- Holds the rear one of two opposed springs that keep an exoskeleton's foot level.
- Datum: the ankle's pivot, measured rearward along the spring's axis.
- Housing: its rear face lies at 27 mm and has an M14 × 1 thread, 9 mm deep. Inside that the bore is 11.2 mm.
- Spring: 10.7 mm outside, 34 mm long when free. It starts at 7 mm, on the ankle's lever, and must be 28 mm long with the foot level.
- Spring force: under 20 N at the end of travel.
- Trouser legs pass close behind: stay within 15 mm of the housing's face.
- Must come out for a change of spring. Floor dust and damp shoes are near. 120 a year.

With the foot level, the spring must end 7 + 28 = 35 mm from the pivot, and that is 8 mm outside the housing. The plug is therefore a hollow cap: an 11 mm bore, drilled flat at 35 mm, holds the spring's end and keeps it straight.

The head is 18 mm across and seats on the housing's face, which fixes the preload without any setting. It is 11 mm long, with 3 mm of metal behind the spring and a chamfered end. A round, smooth head would give a tool nothing to hold, and a plug that sits tight wouldn't come out for a change of spring. The head therefore has two flats 16 mm apart over its outer 8 mm, for a spanner; they leave 2.5 mm of wall beside the spring's bore.

The spring's bore leaves only 0.8 mm of wall at the thread's relief, so I turn the plug from 42CrMo4 and blacken it. Blackening alone won't keep rust off near damp shoes: the plug must be oiled after it, and its thread greased whenever it goes in. Five millimetres of M14 × 1 thread are ample for 20 N. The relief under the head lets it seat fully.

The part in build123d (millimetres):

```python
"""Ankle plug."""

from build123d import *

ANKLE_W = 54
SPRING_BORE = 11
SPRING_SEAT = {1: 46.5, -1: 35}
KNOB_D = 18
KNOB_L = {1: 21, -1: 11}
KNOB_FLATS = 16
KNOB_FLATS_L = 8
PLUG_THREAD = 14
PLUG_THREAD_START = 20


def turned(profile, mode=Mode.ADD):
    """A body of revolution about z from (diameter, z) corners."""
    revolve(Face(Wire.make_polygon([(d / 2, 0, z) for d, z in profile])), Axis.Z, mode=mode)


side = -1

face, seat, root, end = ANKLE_W / 2, SPRING_SEAT[side], PLUG_THREAD - 1.4, ANKLE_W / 2 + KNOB_L[side]
with BuildPart() as plug:
    turned([(0, seat), (SPRING_BORE, seat), (SPRING_BORE, PLUG_THREAD_START - 0.7), (root, PLUG_THREAD_START - 0.7),
            (PLUG_THREAD, PLUG_THREAD_START), (PLUG_THREAD, face - 2), (root, face - 2), (root, face), (KNOB_D, face),
            (KNOB_D, end - 1.5), (KNOB_D - 3, end), (0, end)])
    with Locations(*((way * (KNOB_FLATS + KNOB_D) / 2, 0, end - KNOB_FLATS_L / 2) for way in (-1, 1))):  # flats for a spanner
        Box(KNOB_D, KNOB_D, KNOB_FLATS_L, mode=Mode.SUBTRACT)

result = plug.part
```
